Between a robot's mast and its turning camera head lies one plate, 120 a year, that centres the head and a slip ring on a common axis. Above it stands the head's foot, with a 126 mm bore, M6 screws on a 140 mm square that pass on into the mast, and two M4 threads at (51, 51) and (-51, -51) mm, which hold plate and head together on the bench. The slip ring has a 44 mm flange, three M3 screws on a 35 mm circle, and leads that leave downward through the middle. Below, the tower's cover has a 164 mm square opening, and its top, 4 mm under the plate, carries a foam seal. The head weighs about 12 kg; rain runs over the joint.

Slip ring and head must share one axis, so both centring faces are milled in one set-up. The blank is laser-cut from 6061-T6 plate.

A spigot of 125.95 mm, 2 mm high, enters the head's bore. Inside it a recess of 44.05 mm takes the slip ring's flange. The ring between the two is milled out from 54 to 116 mm diameter, down to a 3 mm floor, as it carries no load there.

The outline is 192 mm square. That overlaps the cover's opening by 14 mm on every side, so the plate itself presses the foam and sheds the rain. The foam shuts only the joint below the plate, though. The M6 and M4 holes lie inside its square, and with a dry joint under the head's foot or under the M6 heads, rain could creep down the holes into the tower. So a film of flange sealant goes between foot and plate on the bench, before the M4 screws draw them together, and under the four M6 heads when the head is screwed to the mast. If the head is lifted off later, the M4 screws keep the foot's joint shut, and only the M6 heads need fresh sealant.

Outside the pocket it is 9.53 mm thick, where the four M6 screws clamp it. Holes of 4.5 mm take the two bench screws, and a 23 mm hole in the middle passes the leads. The slip ring's M3 holes are tapped in the plate.

The part in FreeCAD (millimetres):

```python
"""Head plate. Its spigot centres the pedestal, which is the head's foot, and the recess in the spigot centres the slip ring."""

import math
import FreeCAD as App
import Part
from FreeCAD import Vector

HEAD_PLATE_W = 192
HEAD_PLATE_T = 9.53
HEAD_BOLTS = 140  # flange sealant under the pedestal and under these screws' heads keeps rain out of the holes
HEAD_SPIGOT, HEAD_POCKET, HEAD_PLATE_SCREWS = 2, (116, 54, 3), [(51, 51), (-51, -51)]  # the spigot centres the pedestal and the slip ring; the pocket only lightens the plate
PEDESTAL_BORE = 126
SLIP_D, SLIP_FLANGE, SLIP_PCD = 22, 44, 35
CLEAR = {3: 3.4, 4: 4.5, 5: 5.5, 6: 6.6, 8: 9, 10: 11}


def polar(r, degrees):
    return r * math.cos(math.radians(degrees)), r * math.sin(math.radians(degrees))


def circle_of(d, count, start=0):
    return [polar(d / 2, start + 360 * k / count) for k in range(count)]


def square_of(pitch):
    return [(x, y) for x in (-pitch / 2, pitch / 2) for y in (-pitch / 2, pitch / 2)]


def rounds(d, z0, z1, at=((0, 0),)):
    """Upright cylinders."""
    return [Part.makeCylinder(d / 2, z1 - z0, Vector(x, y, z0)) for x, y in at]


def contour(points):
    """Diameters and heights of a turned outline; a third number chamfers that corner."""
    out = []
    for k, (d, z, *edge) in enumerate(points):
        for other in (points[k - 1], points[(k + 1) % len(points)]) if edge else ():
            run = math.hypot((other[0] - d) / 2, other[1] - z)
            out.append((d + (other[0] - d) * edge[0] / run, z + (other[1] - z) * edge[0] / run))
        out += [] if edge else [(d, z)]
    return out


def half_section(points):
    corners = [Vector(d / 2, 0, z) for d, z in contour(points)]
    return Part.Face(Part.makePolygon(corners + corners[:1]))


def turned(points):
    return half_section(points).revolve(Vector(0, 0, 0), Vector(0, 0, 1), 360)


def head_plate_blank(thickness):
    blank = Part.makeBox(HEAD_PLATE_W, HEAD_PLATE_W, thickness, Vector(-HEAD_PLATE_W / 2, -HEAD_PLATE_W / 2, 0))
    uprights = [e for e in blank.Edges if e.BoundBox.ZLength > thickness / 2]
    blank = blank.makeFillet(14, uprights)
    return blank.cut(Part.makeCylinder(SLIP_D / 2 + 0.5, thickness))


def bush(outside, bore, z0, z1):
    return rounds(outside, z0, z1)[0].cut(rounds(bore, z0, z1)[0])


spigot = turned([(PEDESTAL_BORE - 0.05, 0), (PEDESTAL_BORE - 0.05, HEAD_SPIGOT, 0.5), (SLIP_FLANGE + 0.05, HEAD_SPIGOT, 0.5), (SLIP_FLANGE + 0.05, 0)])
plate = head_plate_blank(HEAD_PLATE_T).fuse(spigot.translated(Vector(0, 0, HEAD_PLATE_T))).removeSplitter()
plate = plate.cut(bush(*HEAD_POCKET, HEAD_PLATE_T + HEAD_SPIGOT))
for d, at in ((CLEAR[6], square_of(HEAD_BOLTS)), (CLEAR[4], HEAD_PLATE_SCREWS), (3, circle_of(SLIP_PCD, 3))):
    plate = plate.cut(rounds(d, 0, HEAD_PLATE_T, at))

result = plate.removeSplitter()
Part.show(result)
```
